Buoyancy filling for the side float of an amphibious crawler. The float is a folded sheet box that isn't watertight, so the filling alone keeps the water out.

- Room in the box: 184.8 mm long, 43.8 mm high and 28.4 mm deep, from its outer wall to the hull's side.
- The box's inside corners have a 1.5 mm bend radius. It is open only toward the hull.
- At least 0.18 litre of lasting displacement; the float lies wholly under water when the vehicle floats.
- Must stay in place when the box is taken off.
- Needed: 300 a year.

Since water gets into the box, the filling has to be closed-cell foam; open cells would soak it up. A plain block is enough, sawn from strip without any tool, and glued to the box.

It measures 181 x 41 x 28 mm, which displaces 0.208 litre against the 0.18 asked. In height it leaves 1.4 mm at top and bottom, so its square edges just sit beside the 1.5 mm bends and needn't be bevelled. Lengthwise there is 1.9 mm at each end, which covers the saw's tolerance. The depth leaves 0.4 mm to the hull, so the block can't hold the float off its seat.

The model, in build123d:

```python
"""Float foam. Closed-cell flotation"""

from build123d import *

FLOAT_Y = (77, 263)
FLOAT_Z = (44, 89)
FLOAT_FOAM = (FLOAT_Y[1] - FLOAT_Y[0] - 5, FLOAT_Z[1] - FLOAT_Z[0] - 4, 28)


def outline(points, radius=0):
    """A polygon; a third number rounds that corner."""
    turning = sum(a[0] * b[1] - a[1] * b[0] for a, b in zip(points, [*points[1:], points[0]]))
    with BuildSketch() as shape:
        Polygon(*[p[:2] for p in points[::1 if turning > 0 else -1]], align=None)
        for p in points:
            if r := (p[2] if len(p) > 2 else radius):
                fillet(shape.vertices().sort_by_distance((*p[:2], 0))[0], r)
    return shape.sketch


def oblong(xs, ys, radius=0):
    return outline([(xs[0], ys[0]), (xs[1], ys[0]), (xs[1], ys[1]), (xs[0], ys[1])], radius)


def both(half):
    return (-half, half)


def slab(plane, sketch, thickness, mode=Mode.ADD):
    extrude(plane * sketch, thickness, dir=plane.z_dir, mode=mode)


with BuildPart() as foam:
    slab(Plane.XY, oblong(both(FLOAT_FOAM[0] / 2), both(FLOAT_FOAM[1] / 2)), FLOAT_FOAM[2])

result = foam.part
```
